- This cover closes the right side of a toy robot's egg-shaped head and carries a glued ear disc. The robot, up to 1 kg, gets picked up by its head.
- Datum: the ear's axis, running straight across the head, where it crosses the middle plane.
- Opening in the head: a rounded polygon reaching 40 mm ahead of the axis, 24 behind, 22.5 above and 28 below. The head's front and rear shells, 1.6 mm thick, meet across it, and the cover continues their curve.
- Ear disc: 30 mm across, seated 42.4 mm from the datum.
- Opposite cover: reaches in with a post, 5.4 mm across, that ends at the datum and has a 2.1 mm hole for a 2.6 x 8 thread-forming screw.
- The head's sloping face cuts close to the front edge.
- No fastener may show.
- 100,000 needed yearly.

No fastener may show, yet a child lifts the robot by this area, so the panel is trapped rather than clipped. A flange about 1.1 mm thick reaches 2 mm past the outline, behind the head's 1.6 mm shells. It stops short where the sloping face runs past.

A single hidden screw does the rest. A long boss, 8 mm at its tip, runs from the ear to the middle plane, where a socket centres the opposite post. The screw goes in through the boss and pulls both covers together. The ear disc then hides the well.

The ear sits in a recess 1.4 mm deep and 30.8 mm across at its floor, inside a low ring.

The part is ABS from a two-plate mould. Boss, well and edges all lie along the ear's axis, which is the direction of pull, so there are no side cores. The edge leaves 0.15 mm to the opening.

The model, in build123d:

```python
"""Right side panel."""

import math
from functools import cache
from build123d import *

WALL = 1.6
DRAFT = 0.035
RIB_DRAFT = 0.011
SINK = 0.5  # a room reaches this far past its parting
REAR, FRONT = 1, -1  # the halves of the head
RIGHT = 1
CUT = Mode.SUBTRACT
PILOT = 2.1
CLEAR = 2.9
BOSS = 5.4
WELL = 5.3
WELL_BOSS = 8.0
PILOT_DEEP = 21
FLOOR = 1.8
SPIGOT = 1.2
TALL = 70


def blends(lines, radii, closed):
    """The straights and corner rounds of a run of points, each as its poles (point, next point, share of the way)."""
    count = len(radii)
    cuts = []
    for i in range(count if closed else count - 1):
        j = (i + 1) % count
        long = max((line[j] - line[i]).length for line in lines)
        a, b = radii[i] / long, radii[j] / long
        cuts.append((a / (a + b), b / (a + b)) if a + b > 0.9 else (a, b))
    runs = []
    for i, (a, b) in enumerate(cuts):
        j = (i + 1) % count
        if a + b < 0.95:
            runs.append([(i, j, a), (i, j, 1 - b)])
        if b:
            runs.append([(i, j, 1 - b), (j, j, 0), (j, (j + 1) % count, cuts[j][0])])
    return runs


def mitre(normals, depth):
    """The shift that takes a corner point in by depth from each of its faces."""
    mean = sum(normals, Vector()).normalized()
    rows = [sum((n * tuple(n)[k] for n in normals), unit * 0.03) for k, unit in enumerate((Vector(1, 0, 0), Vector(0, 1, 0), Vector(0, 0, 1)))]
    want = tuple(sum(normals, mean * 0.03) * -depth)
    duals = [rows[(k + 1) % 3].cross(rows[(k + 2) % 3]) for k in range(3)]
    return sum((d * w for d, w in zip(duals, want)), Vector()) / rows[0].dot(duals[0])


def facing(points):
    """The normal of a flat polygon."""
    return sum((a.cross(b) for a, b in zip(points, points[1:] + points[:1])), Vector()).normalized()


def set_in(cage, depth, closed, sink):
    """The cage moved in by depth. Its flat ends stay flat, and its rim goes past the parting by sink."""
    count = len(cage[0])
    ends = {len(cage) - 1: facing(cage[-1])} | ({} if closed else {0: -facing(cage[0])})
    moved = []
    for k, line in enumerate(cage):
        moved.append([])
        for i, p in enumerate(line):
            across = [(line[(i + s) % count] - p) * s for s in (-1, 1) if closed or 0 <= i + s < count]
            along = [(cage[k + s][i] - p) * s for s in (-1, 1) if 0 <= k + s < len(cage)]
            shift = mitre([a.cross(b).normalized() for a in across for b in along] + ([ends[k]] * 2 if k in ends else []), depth)
            if (k == 0) if closed else (i in (0, count - 1)):
                shift = Vector(shift.X, shift.Y, -sink)
            if k in ends:
                level = ends[k] if closed or 0 < i < count - 1 else Vector(ends[k].X, ends[k].Y, 0)
                shift -= level * ((shift.dot(ends[k]) + depth) / level.dot(ends[k]))
            moved[-1].append(p + shift)
    return moved


def skinned(cage, across, along, closed, depth, proud, side, slant=0.0):
    """The solid of a cage: curved patches over its rounded edges, and flat faces on its ends and on the parting."""
    def lidded(lines):
        shrunk = lambda line, centre: [p + (centre - p) * 0.5 for p in line]
        middle = lambda line: sum(line, Vector()) / len(line) if closed else (line[0] + line[-1]) / 2
        first = [shrunk(lines[0], middle(lines[0]))] if along[0] else []
        return first + lines + ([shrunk(lines[-1], middle(lines[-1]))] if along[-1] else [])

    radii = [0] * bool(along[0]) + list(along) + [0] * bool(along[-1])
    rounds = blends(cage, across, closed)
    bands = blends(list(zip(*lidded(cage))), radii, False)
    bands = [b for b in bands if not (len(b) == 2 and (along[0] and b[0][0] == 0 or along[-1] and b[0][1] == len(radii) - 1))]
    if depth or proud:
        cage = set_in(cage, depth - proud, closed, SINK * (depth > 0))
    lines = [[Vector(p.X, p.Y, side * p.Z + slant * p.Y) for p in line] for line in lidded(cage)]
    mix = lambda points, run: [points[i] + (points[j] - points[i]) * f for i, j, f in run]
    grid = []
    for band in bands:
        rings = list(zip(*[mix(column, band) for column in zip(*lines)]))
        grid.append([[mix(ring, run) for ring in rings] for run in rounds])
    curve = lambda poles: Edge.make_bezier(*poles) if len(poles) > 2 else Edge.make_line(*poles)
    faces = [Face.make_bezier_surface(patch) for band in grid for patch in band]
    sills = []
    for band, k in ((grid[0], 0), (grid[-1], -1)):
        sills += [] if closed else [Edge.make_line(band[0][k][0], band[-1][k][-1])]
        faces.append(Face(Wire([curve(patch[k]) for patch in band] + sills[-1:])))
    if not closed:
        faces.append(Face(Wire([curve([ring[k] for ring in band[k]]) for band in grid for k in (0, -1)] + sills)))
    return Solid(Shell(faces))


def mound(rings, radii, depth=0.0, side=1, proud=0.0):
    """A body of outlines stacked on the parting. rings: (height, edge radius, outline), anticlockwise; a point may
    give its own height. radii: of the outlines' corners. depth: how far it is set in, proud: how far out; side: of the parting."""
    cage = [[Vector(*p) if len(p) > 2 else Vector(*p, z) for p in outline] for z, _, outline in rings]
    radii = radii if isinstance(radii, list) else [radii] * len(cage[0])
    return skinned(cage, radii, [r for _, r, _ in rings], True, depth, proud, side)


def both(half):
    """A symmetric outline from its right half, listed upward."""
    return list(half) + [(-p[0], *p[1:]) for p in half[::-1] if p[0]]


def inset(outline, depth):
    """The outline with each side moved in by depth."""
    points, moved = [Vector(p[0], p[1]) for p in outline], []
    for before, p, after in zip(points[-1:] + points, points, points[1:] + points[:1]):
        m, n = (Vector(-d.Y, d.X).normalized() for d in (p - before, after - p))
        moved.append(tuple(p + (m + n) * (depth / (1 + m.dot(n))))[:2])
    return moved


def oblong(x0, x1, y0, y1):
    return [(x0, y0), (x1, y0), (x1, y1), (x0, y1)]


def plateau(outline, z0, z1, radius=0.0, slope=DRAFT, edge=0.0):
    """A drafted pad on an outline, from z0 to z1; it narrows toward z1 by slope."""
    side, top = math.copysign(1, z1 - z0), inset(outline, slope * abs(z1 - z0))
    if radius or edge:
        return mound([(side * z0, 0, outline), (side * z1, edge, top)], radius, side=side)
    low, high = ([(x, y, z) for x, y in ring] for ring, z in ((outline, z0), (top, z1)))
    flanks = [[low[i - 1], low[i], high[i], high[i - 1]] for i in range(len(low))]
    return Solid(Shell([Face(Wire.make_polygon(corners)) for corners in (low, high, *flanks)]))


def post(at, d, z0, z1, slope=RIB_DRAFT):
    """A round post or core pin of diameter d at z0, which narrows toward z1."""
    base, tip = Plane((*at, z0), x_dir=(0.6, 0.8, 0), z_dir=(0, 0, z1 - z0)), d / 2 - slope * abs(z1 - z0)
    return Solid.make_cone(d / 2, tip, abs(z1 - z0), base) if slope else Solid.make_cylinder(d / 2, abs(z1 - z0), base)


def turned(profile, at=(0, 0), side=1):
    """A body of revolution about z from (radius, height) points."""
    face = Face(Wire.make_polygon([(0.6 * r, 0.8 * r, side * z) for r, z in profile]))
    return Solid.revolve(face, 360, Axis.Z).moved(Location((*at, 0)))


def swung(point, angle):
    """A point of the plane, turned about the origin."""
    return tuple(Vector(*point).rotate(Axis.Z, angle))[:2]


def beyond(side, level=0.0, slant=0.0):
    """All that lies on the other side of a half's parting."""
    plane = Plane((0, 0, side * level), x_dir=(1, 0, 0), z_dir=(0, side * slant, -side))
    return Solid.make_box(1000, 1000, 150, Plane(plane.from_local_coords((-500, -500, 0)), x_dir=plane.x_dir, z_dir=plane.z_dir))


def column(at, d, tip, side):
    """A post that hangs from the wall and is d thick at its tip."""
    return post(at, d + 2 * RIB_DRAFT * TALL, tip + side * TALL, tip)


def bosses(places, side, heads):
    """Screw bosses of one half. places: (x, y, level at which the halves' bosses meet); heads: the half that the screws go in from."""
    return [column((x, y), WELL_BOSS, z - side * SPIGOT, side) if side == heads else column((x, y), BOSS, z, side) for x, y, z in places]


def well(place, side):
    """The well of a screw's head, its hole, and the socket that centres the boss of the other half."""
    seat = BOSS / 2 + 0.12
    profile = [(0, -SPIGOT - 0.05), (seat + 0.35, -SPIGOT - 0.05), (seat, -SPIGOT + 0.3), (seat, 0), (CLEAR / 2, 0), (CLEAR / 2, FLOOR), (WELL / 2, FLOOR)]
    return turned(profile + [(WELL / 2 + RIB_DRAFT * TALL, FLOOR + TALL), (0, FLOOR + TALL)], place[:2], side).moved(Location((0, 0, place[2])))


def pilot(place, side, deep, d=PILOT, slope=0.0095):
    """A cored hole with a lead-in."""
    profile = [(0, -0.05), (d / 2 + 0.35, -0.05), (d / 2, 0.3), (d / 2 - slope * deep, deep), (0, deep)]
    return turned(profile, place[:2], side).moved(Location((0, 0, place[2])))


FACE_LEAN = 16.7
FACE_MIDDLE = (360, 31)
FACE_SUNK = 1.5
FACE = Plane((0, FACE_MIDDLE[0], -FACE_MIDDLE[1]), x_dir=(-1, 0, 0), z_dir=(0, *swung((0, -1), FACE_LEAN))).offset(-FACE_SUNK)


def on_plane(plane, outline, out=0.0):
    """The outline, seen from the front, laid on a leaning plane."""
    slope, start = plane.z_dir.Y / plane.z_dir.Z, plane.offset(out).origin
    return [(x, y, slope * (y - start.Y) - start.Z) for x, y in outline]


HEAD_RIM = both([(13, 319.5), (31, 325.5), (44, 345), (45, 370), (37, 388), (14, 397)])
HEAD = {REAR: [(25, 20, both([(12, 324.5), (25.5, 332), (42, 349), (43.5, 369), (35, 386), (13, 395)])), (47, 20, both([(8, 340.5), (19.5, 346), (30, 355), (31.5, 369), (25, 382), (9, 389)])),
               (53, 6, both([(4, 355), (9, 356), (13, 361), (13, 369), (10, 374), (4, 377)]))],
        FRONT: [(0, 12, [(x, y, 22.5 - (y - 330) * 0.15) for x, y in both([(12.6, 321), (30, 326.8), (42, 345.3), (42.8, 369.5), (36.4, 387.3), (13.5, 396)])]),
                (0, 2.5, on_plane(FACE, both([(10, 330.2), (25.5, 332), (33.5, 347), (34, 369), (32.5, 386), (12, 392)]), FACE_SUNK))]}
HEAD_RADII = [30, 30, 30, 30, 12, 30, 30, 12, 30, 30, 30, 30]
SIDE = [(0, 333.5), (10, 336), (26, 347), (34.5, 362), (30, 376), (16, 383), (0, 384), (-17, 383), (-20.6, 379), (-29.5, 343), (-26, 335.5)]  # z and y of the side panels
EAR, EAR_D, EAR_SEAT = (10.5, 361.5), 30, 42.4


@cache
def egg(side, depth=0.0):
    return mound([(0, 0, HEAD_RIM), *HEAD[side]], HEAD_RADII, depth, side)


def side_prism(grown, hand=RIGHT):
    """The side panel's outline, drawn out across the head."""
    outline = inset(SIDE, -grown)
    return Plane((0, 0, 0), x_dir=(0, 0, 1), z_dir=(-1, 0, 0)) * plateau(outline, -hand * 27, -hand * 52, 5, 0.018)


SIDE_PLANE = Plane((0, EAR[1], EAR[0]), x_dir=(0, 0, -1), z_dir=(1, 0, 0))


@cache
def whole_egg(depth=0.0):
    """Both halves of the head, seen from the right ear."""
    halves = [egg(side, depth).cut(beyond(side)) if depth else egg(side) for side in (FRONT, REAR)]
    return halves[0].fuse(halves[1]).moved(SIDE_PLANE.location.inverse())


def side_body(depth=0.0):
    drum = post((0, 0), EAR_D + 5 - 2 * depth, 30, EAR_SEAT + 1.4 - depth, 0.05)
    return whole_egg(depth).fuse(drum).cut(post((0, 0), EAR_D + 1.1 + 2 * depth, 50, EAR_SEAT - depth, 0.018))


side = RIGHT

away, place = SIDE_PLANE.location.inverse(), (0, 0, 0)
with BuildPart() as panel:
    add(side_body() & side_prism(0).moved(away))
    add(whole_egg(WALL + 0.28) & side_prism(2).cut(FACE * plateau(oblong(-40, 40, -40, 40), -WALL - 0.2, 15, slope=0)).moved(away))
    add(side_body(WALL + 1.4), mode=CUT)
    add([boss & beyond(1, EAR_SEAT - 1) for boss in bosses([place], 1, side)])
    add(well(place, 1) if side > 0 else pilot(place, 1, PILOT_DEEP), mode=CUT)

result = panel.part
```
